- Job: stiffens the base of a bench-top cooking machine where a bay for a dish leaves only a narrow strip of deck between a cabinet at one end and a bearing arm at the other.
- Datum: underside of the deck, and the cabinet's rear face.
- Deck: flat, 1.5 mm stainless. The part is fixed to its underside.
- Ends: the base's end plates stand 567.6 mm apart inside. The part must reach under both the arm (the outer 25 mm) and the cabinet (150 mm at the other end).
- Room: from 145 to 207 mm ahead of the datum face. The bench is 28.5 mm below the deck's underside; keep 5 mm clear of it.
- Load: the 36 kg machine is lifted by its two ends.
- Kitchen damp and grease.
- 600 a year.

Lifted at its ends, the machine bends the strip with about 353 N × 0.57 m / 8 = 25 N·m. A flat bar under the deck would add little depth, so I fold a channel, 40 mm wide and 22 mm high, with its open side against the deck. The deck then closes it into a box.

Taken alone, 1.2 mm sheet in that shape has a section modulus of about 300 mm³ at its free edges, so the stress is about 83 MPa. Stainless 304 carries that easily, and the deck's help comes on top.

The channel is 560 mm long, which leaves 3.8 mm at each end plate and still reaches under arm and cabinet. Its floor hangs 6.5 mm above the bench. It is a plain laser-cut strip with two folds and no holes, and both legs are welded to the deck.

The model, in CadQuery:

```python
"""Stiffener. z = 0 is the deck's underside; y = 0 is the channel's middle, 175 mm ahead of the cabinet's rear face; x = 0 is halfway between the end plates."""

import cadquery as cq

CASE = 1.2  # gauge of the channel's sheet, the same as the cabinet's and the arm's
BASE_W = 570
STIFFENER_W = 40
STIFFENER_H = 22

channel = (
    cq.Workplane("XY", origin=(0, 0, -STIFFENER_H))
    .box(BASE_W - 10, STIFFENER_W, STIFFENER_H, centered=(True, True, False))
    .edges("|X and <Z")
    .fillet(2 * CASE)
)
inside = (
    cq.Workplane("XY", origin=(0, 0, CASE - STIFFENER_H))
    .box(BASE_W - 10, STIFFENER_W - 2 * CASE, STIFFENER_H - CASE, centered=(True, True, False))
    .edges("|X and <Z")
    .fillet(CASE)
)

result = channel.cut(inside)
```
